- Keeps dust and roof drips out of an electronics box on a tunnel rover.
- Datum: the box's centre. The rim is 112 mm square outside, with 5 mm corners and walls 3 mm thick.
- Four lid screws at (±49, ±49) mm. Round each, a 7 mm pad on the lid stands on the box and holds the gap at 2 mm.
- The lid's locating ribs drop just inside the walls and must stay free.
- The lid is opened now and then for service. Its screws are far apart, so the closing force must stay low.
- No pressure and no immersion.
- Two a year.

Drips without pressure need only a soft, unbroken ring. I use 3 mm closed-cell EPDM foam, as open cells would soak up the drips and let them through. The pads stop the lid at 2 mm, so the foam is squeezed by a third however hard the screws are tightened, and it takes up small unevenness in the rim.

Along the sides the strip is 3 mm wide, the same as the wall, so the ribs pass inside it. At the corners it widens to a 6.5 mm radius round each screw. A 7.5 mm hole there clears the 7 mm pad by 0.25 mm all round. At least 3.2 mm of foam remains between that hole and the outer edge, so the seal runs unbroken outside the screws. The gasket alone can't stop drips that creep in by the screws' own holes through the lid: inward of each, only 0.75 mm of foam lies on the box's 9 mm screw post. I therefore ask the lid's designer for a rubber-faced sealing washer under each screw's head, for a 3.5 mm screw and 10 mm across. The lid's flat top has room for 12 mm there. With a washer some 1.5 mm thick and 6 mm of lid and pad, the 16 mm screw still reaches 8.5 mm into its post.

Cut as one piece, the ring has no joints to leak, and the pads locate it while the lid goes on. A laser cuts it straight from sheet, with no die to pay for. The sheet must hold no neoprene or PVC, which give off hydrogen chloride under the laser. The program names the foam and this ban beside the sheet's thickness.

CAD program (build123d, mm):

```python
"""Lid gasket."""

from functools import cache
from build123d import *

BOX_TOP = 112
BOX_WALL = 3
BOX_R = 5
LID_SCREW = 49
LID_PAD_D = 7
GASKET_T = 3  # closed-cell EPDM foam sheet, without neoprene or PVC, as a laser cuts it


def corners(x, y):
    return [(-x, -y), (x, -y), (x, y), (-x, y)]


@cache
def make_lid_gasket():
    with BuildPart() as gasket:
        with BuildSketch():
            RectangleRounded(BOX_TOP, BOX_TOP, BOX_R)
            with BuildSketch(mode=Mode.SUBTRACT):
                Rectangle(BOX_TOP - 2 * BOX_WALL, BOX_TOP - 2 * BOX_WALL)
                with Locations(*corners(LID_SCREW, LID_SCREW)):
                    Circle(LID_PAD_D - 0.5, mode=Mode.SUBTRACT)
            with Locations(*corners(LID_SCREW, LID_SCREW)):
                Circle(LID_PAD_D / 2 + 0.25, mode=Mode.SUBTRACT)
        extrude(amount=GASKET_T)
    return gasket.part


result = make_lid_gasket()
```
